- Upright that carries one side of the gear in a 10-inch, 9U cabinet. One part must serve both sides.
- Gear: EIA-310 pattern, unit 44.45 mm, fixings at 6.35, 22.23 and 38.1 mm in each unit. M6 cage nuts for 9.5 mm square holes. Columns are 236.5 mm apart; gear bodies are 222.25 mm wide and pass between the two uprights.
- Cabinet side: inner faces 308.2 mm apart over their paint. Two M4 screws come through each side from outside, 395 mm apart, 19 mm behind the gear's mounting face. No hand can hold a nut behind them.
- Height free between the side's flanges: 459 mm.
- Load: 98 N on each upright, from gear spread over the height; with its overhang, up to 54 N on each side screw.
- The gear should be earthed through its fixings. Dry rooms; 6,000 a year.

Gear has to touch bare metal, so I choose galvanised steel, which needs no paint. An angle of 1.5 mm sheet, punched and bent once, gives a face for the gear and a 30 mm leg for the side.

The face is 42.7 mm wide. That sets the two rails 222.8 mm apart, 0.55 mm more than the gear. It carries 27 square holes over nine units. The middle hole of each unit has small notches, so an installer can count units. They are only 0.55 mm deep, which leaves 1.55 mm of web to the rail's edge, about one thickness.

The leg's two screw holes are drawn into collars 1.4 mm high and tapped M4. With the sheet that makes 2.9 mm of thread, about four turns, for up to 54 N on each screw, and no loose nuts. The length is 426 mm. The pattern is symmetrical, so the rail turned over fits the other side.

CAD program (FreeCAD, mm):

```python
"""Rail. Origin: middle of the outside corner. The middle hole of each U is notched."""

import FreeCAD as App
import Part
from FreeCAD import Vector

WIDTH = 312
T = 0.8  # panel sheet; every inside bend radius is one thickness
COAT = 0.1  # room for the powder coat on each face of a screwed lap
CORNER_R, SMALL_HOLE = 3, 4
SCREW_D = 4
SIDE_X = WIDTH / 2 - T - 2 * COAT
U, UNITS, U_STEP, COLUMN_X, SQUARE = 44.45, 9, 15.875, 118.25, 9.5
OPENING = 222.8  # as coated; it passes gear of 222.25, with room for the scatter of the bends
U_MARK = (5.3, 0.9)  # tip and half width of the notches in each U's middle hole, shallow for their web
RAIL_T, RAIL_L, RAIL_X, RAIL_Y = 1.5, 426, SIDE_X - T - COAT, 72
RAIL_FACE = RAIL_X - OPENING / 2
RAIL_LEG, COLLAR_H = 30, 1.4  # with drawn and tapped M4 collars
RAIL_SCREW_Y = 91
RAIL_SCREW_PITCH = 395
RAIL_END_X, RAIL_END_PITCH = (119, 144), 416  # small holes at the ends

X, Y, Z = Vector(1, 0, 0), Vector(0, 1, 0), Vector(0, 0, 1)

bottom = -RAIL_L / 2
bend = Vector(-2 * RAIL_T, 2 * RAIL_T, bottom)
outside = Part.makeCircle(2 * RAIL_T, bend, Z, 270, 360)
inside = Part.makeCircle(RAIL_T, bend, Z, 270, 360)
leg = Part.makePolygon([
    Vector(0, 2 * RAIL_T, bottom),
    Vector(0, RAIL_LEG, bottom),
    Vector(-RAIL_T, RAIL_LEG, bottom),
    Vector(-RAIL_T, 2 * RAIL_T, bottom),
])
face = Part.makePolygon([
    Vector(-2 * RAIL_T, RAIL_T, bottom),
    Vector(-RAIL_FACE, RAIL_T, bottom),
    Vector(-RAIL_FACE, 0, bottom),
    Vector(-2 * RAIL_T, 0, bottom),
])
profile = Part.Wire([outside, *leg.Edges, inside, *face.Edges])
rail = Part.Face(profile).extrude(Z * RAIL_L)
corners = [
    e for e in rail.Edges
    if e.BoundBox.XMax < -RAIL_FACE + 0.01 and e.BoundBox.ZLength < 0.01
]
rail = rail.makeFillet(CORNER_R, corners)

notch = [(SQUARE / 2, -U_MARK[1]), (U_MARK[0], 0), (SQUARE / 2, U_MARK[1])]
notches = [*notch, *[(-x, -z) for x, z in notch], notch[0]]
holes = []
for i in range(UNITS):
    middle = Vector(COLUMN_X - RAIL_X, 0, (i - (UNITS - 1) / 2) * U)
    for step in (-U_STEP, 0, U_STEP):
        corner = middle + Vector(-SQUARE / 2, 0, step - SQUARE / 2)
        holes.append(Part.makeBox(SQUARE, RAIL_T, SQUARE, corner))
    outline = Part.makePolygon([middle + Vector(x, 0, z) for x, z in notches])
    holes.append(Part.Face(outline).extrude(Y * RAIL_T))

for x in RAIL_END_X:
    for z in (-RAIL_END_PITCH / 2, RAIL_END_PITCH / 2):
        holes.append(Part.makeCylinder(SMALL_HOLE / 2, RAIL_T, Vector(x - RAIL_X, 0, z), Y))
rail = rail.cut(holes)

screws = [
    Vector(-RAIL_T, RAIL_SCREW_Y - RAIL_Y, z)
    for z in (-RAIL_SCREW_PITCH / 2, RAIL_SCREW_PITCH / 2)
]
collars = [Part.makeCylinder((SCREW_D + RAIL_T) / 2, COLLAR_H, p, -X) for p in screws]
screw_holes = [
    Part.makeCylinder(SCREW_D / 2, 4 * RAIL_T, p - X * (2 * RAIL_T), X) for p in screws
]

result = rail.fuse(collars).cut(screw_holes).removeSplitter()
Part.show(result)
```
